A turntable's hub passes down through a spill tray to a belt pulley and bearings. The hole in the tray needs a raised edge, so that liquid lying in the tray cannot run down the hub.

Take the tray's top face as zero, on the hub's axis:

- tray: aluminium sheet 1.5 mm thick, bore 49.9 mm;
- hub: 36 mm in diameter, turning at up to 7.5 rpm, and it must not be touched;
- the hub's flange, 80 mm across, has its underside at +7.5 mm;
- the pulley's top face is at -10.5 mm;
- liquid may stand 2 mm deep, and the joint with the tray must hold it back;
- the piece must stay put for years, with wiping and the occasional removal of the tray;
- water, reagents, 70 % ethanol; 500 a year.

All the surfaces are round and 500 a year is a modest number, so the collar is turned from acetal, which stands water and ethanol and needs no coating.

Its 50 mm body presses into the 49.9 mm bore, and a 62 mm brim lies on the tray. The top stands 6.5 mm above the tray, over three times the liquid's depth, and 1 mm below the turning flange. That flange reaches 9 mm past the brim and sheds drips outside it. The 40 mm bore leaves 2 mm around the hub.

Acetal creeps, so the press alone would slacken with time. A groove, 47 mm in diameter and 2.15 mm wide, begins level with the tray's underside and takes a standard 50 mm circlip. The wall is still 3.5 mm there. The lower end stops 2 mm above the pulley, and its outer edge has a 1 mm lead-in for pressing.

The circlip holds the collar but does not seal it: 2 mm thick in its 2.15 mm groove, it leaves 0.15 mm of play. Once the press has slackened, liquid could creep under the brim and down the body, and the 2 mm would not be held back for years. So a 52 x 2 mm EPDM O-ring lies in the brim's underside, in a groove 52 mm in inner and 57.4 mm in outer diameter and 1.5 mm deep. With the brim down on the tray, the ring is squeezed by 0.5 mm. If it later lifts the collar by the circlip's play, it stays squeezed by 0.35 mm, and the top is still 0.85 mm below the turning flange.

CAD program (CadQuery, mm):

```python
"""Spill collar. Heights count from the bench under the machine: the tray's top face, the brief's zero, lies at z = 110.5."""

import cadquery as cq

SKIN = 4  # thickness of the machine's floor, under the chassis
FOOT_H = 20
FLOOR_Z = FOOT_H + SKIN
CHASSIS_T = 10
BED_Z = FLOOR_Z + CHASSIS_T
PILLAR_H = 75
TRAY_T = 1.5
COLLAR_D = 50
COLLAR_BORE = 40
COLLAR_BRIM = 62
COLLAR_Z = (102, 117)
LARGE_CIRCLIP = (47, 2.15, 2, 5)
SEAL_GROOVE = (52, 57.4, 1.5)  # under the brim, for a 52 x 2 O-ring: inner and outer diameter, depth

TRAY_Z = BED_Z + PILLAR_H
COLLAR_GROOVE_Z = TRAY_Z - LARGE_CIRCLIP[1]


def ring(inner, outer, z, height):
    """A ring about z, from its two diameters, the height of its lower end and its own height."""
    return cq.Workplane("XY", origin=(0, 0, z)).circle(outer / 2).circle(inner / 2).extrude(height)


collar = (
    cq.Workplane("XY", origin=(0, 0, COLLAR_Z[0]))
    .circle(COLLAR_D / 2)
    .extrude(TRAY_Z + TRAY_T - COLLAR_Z[0])
    .faces(">Z")
    .workplane()
    .circle(COLLAR_BRIM / 2)
    .extrude(COLLAR_Z[1] - TRAY_Z - TRAY_T)
    .faces("<Z or >Z")
    .edges()
    .chamfer(1)
    .faces(">Z")
    .workplane()
    .hole(COLLAR_BORE)
    .cut(ring(LARGE_CIRCLIP[0], LARGE_CIRCLIP[0] + 2 * LARGE_CIRCLIP[3], COLLAR_GROOVE_Z, LARGE_CIRCLIP[1]))
    .cut(ring(SEAL_GROOVE[0], SEAL_GROOVE[1], TRAY_Z + TRAY_T, SEAL_GROOVE[2]))
)

result = collar
```
